A lamp at the back of a truck's roof draws a warning line on the floor. A pair of these holds the lamp, one at each end.

- The lamp is 150 mm long and weighs 0.45 kg. Each end has an M6 thread on its pivot axis.
- About that axis the lamp needs a free radius of 28, since its angle is set on site and then clamped.
- The roof's edge is an upright steel band, 110 high and bowed to R1,667 in plan. It can be welded to. The lamp sits centrally behind it, with the axis level and 36 from the band at the middle.
- The axis is 32 above the band's lower edge.
- Knocks: 200 N along the lamp.
- Dry and indoors.
- 300 a year.

Each ear is a flat 4 mm piece of S235, laser-cut and welded on edge to the band. Nothing has to be bent, because the lamp's ends face the ears squarely.

At the ears, 75 mm from the middle, the band has curved away a little, so the foot lies 37.7 from the pivot. A 6.6 hole takes the M6 screw, which clamps the lamp at any angle by friction.

The ear tapers from 48 high at the weld to 24 at its rounded tip. A knock along the lamp bends both ears, 100 N each: 100 x 37.7/(48 x 4²/6) = 29 MPa at the foot. The long foot keeps that low, and the slim tip leaves the lamp easy to reach and aim.

The part in OpenSCAD (millimetres):

```openscad
// Projector ear. Two stand on the roof band, and the rear line lamp is aimed between them.
//
// The right-hand one is drawn in its place on the truck: x = 0 is the lamp's middle, +y points forward and z = 0 is the floor.
// The band's lower edge is at z = 2180, and its outside at y = -217 in the middle.

$fn = 96;

REAR_Y = -220;
BOW_R = 1670;
SKIN = 3;
PANEL = 4;
ROOF_Z = 2180;
M6_CLEARANCE = 6.6;

REAR_LAMP_W = 150;
REAR_LAMP_OUT = 36;

y = REAR_Y + SKIN - REAR_LAMP_OUT;
z = ROOF_Z + 32;
foot = REAR_Y + BOW_R - sqrt(pow(BOW_R - SKIN, 2) - pow(REAR_LAMP_W / 2, 2));

FOOT_HALF = 24;
TIP_HALF = 12;
TIP_OUT = 14;
TIP_R = 10;
eps = 0.1;

// Sketch plane in (y, z); it extrudes to the right.
module side(x) {
    translate([x, 0, 0]) rotate([90, 0, 90]) children();
}

module ear_outline() {
    // The rounds touch the tip's end and its sloping sides.
    slope = atan2(FOOT_HALF - TIP_HALF, foot - (y - TIP_OUT));
    round_z = TIP_HALF - TIP_R / tan((90 + slope) / 2);

    hull() {
        polygon([[foot, z - FOOT_HALF], [foot, z + FOOT_HALF], [y, z]]);
        for (s = [-1, 1])
            translate([y - TIP_OUT + TIP_R, z + s * round_z]) circle(r = TIP_R);
    }
}

module ear() {
    side(REAR_LAMP_W / 2)
        difference() {
            linear_extrude(height = PANEL) ear_outline();
            translate([y, z, -eps])
                cylinder(d = M6_CLEARANCE, h = PANEL + 2 * eps);
        }
}

ear();
```
